The underside of a battery unit's board is live, at up to 14.4 V, and lies just above a metal tray. Close it off. All positions are from the middle of the board's front edge, x to the rear, in mm.

A rigid frame, 2.5 thick, is glued to the board and will hold your part. It starts at x = 3 and reaches y = ±39 there; it is 84 wide from x = 6.5 to 36 and 66 wide from there to x = 179. Parts hang 1.85 into its windows. Two soldered posts have 3.7 holes at (4.5, -23.5) and (4.5, 34.5), and their joints must be covered as well. A lifting strip is bonded underneath and pulls with 30 N. The converter above gets warm. 40,000 a year.

A flat film is enough, because the frame already holds it 0.65 mm clear of the deepest part. I choose flame-retardant polycarbonate, since it lies under power electronics, and make it 0.5 mm thick, to span the windows and give the lifting strip a firm base.

The film follows the frame's outline, so it is glued all the way round. Only the posts need more. Their holes begin at x = 4.5 - 1.85 = 2.65 mm, and the frame's edge at x = 3 mm would leave a sliver of each joint bare. A lobe 9 mm wide under each post brings the film forward to the board's edge.

Corners have a 1.2 mm radius, so that they don't start to tear or lift. The whole part is one cut of a steel-rule die.

The part in CadQuery (millimetres):

```python
"""Insulator. It covers the parts on the board's underside, with a lobe under each post."""

import cadquery as cq

INSULATOR_T = 0.5
BOARD_L = 179
NOTCH_Y = 39.5
HEAD_Y = 42.5
NOTCH_X, HEAD_X = (4, 6.5), 36.5
POSTS = [(4.5, -23.5), (4.5, 34.5)]
INSULATOR_X, INSULATOR_Y, INSULATOR_R, LOBE_W, INSULATOR_SETBACK = 3, 33, 1.2, 9, 0.5


def mirrored(half):
    return [*half, *((x, -y) for x, y in reversed(half))]


def insulator_outline():
    edge, front, rear = HEAD_Y - INSULATOR_SETBACK, NOTCH_X[1], HEAD_X - INSULATOR_SETBACK
    half = [(INSULATOR_X, NOTCH_Y - INSULATOR_SETBACK), (front, NOTCH_Y - INSULATOR_SETBACK), (front, edge), (rear, edge), (rear, INSULATOR_Y), (BOARD_L, INSULATOR_Y)]
    return mirrored(half)


lobes = (
    cq.Workplane("XY")
    .pushPoints([(NOTCH_X[1] / 2, y) for _, y in POSTS])
    .rect(NOTCH_X[1], LOBE_W)
    .extrude(INSULATOR_T)
)

insulator = (
    cq.Workplane("XY")
    .polyline(insulator_outline())
    .close()
    .extrude(INSULATOR_T)
    .union(lobes)
    .edges("|Z")
    .fillet(INSULATOR_R)
)

result = insulator
```
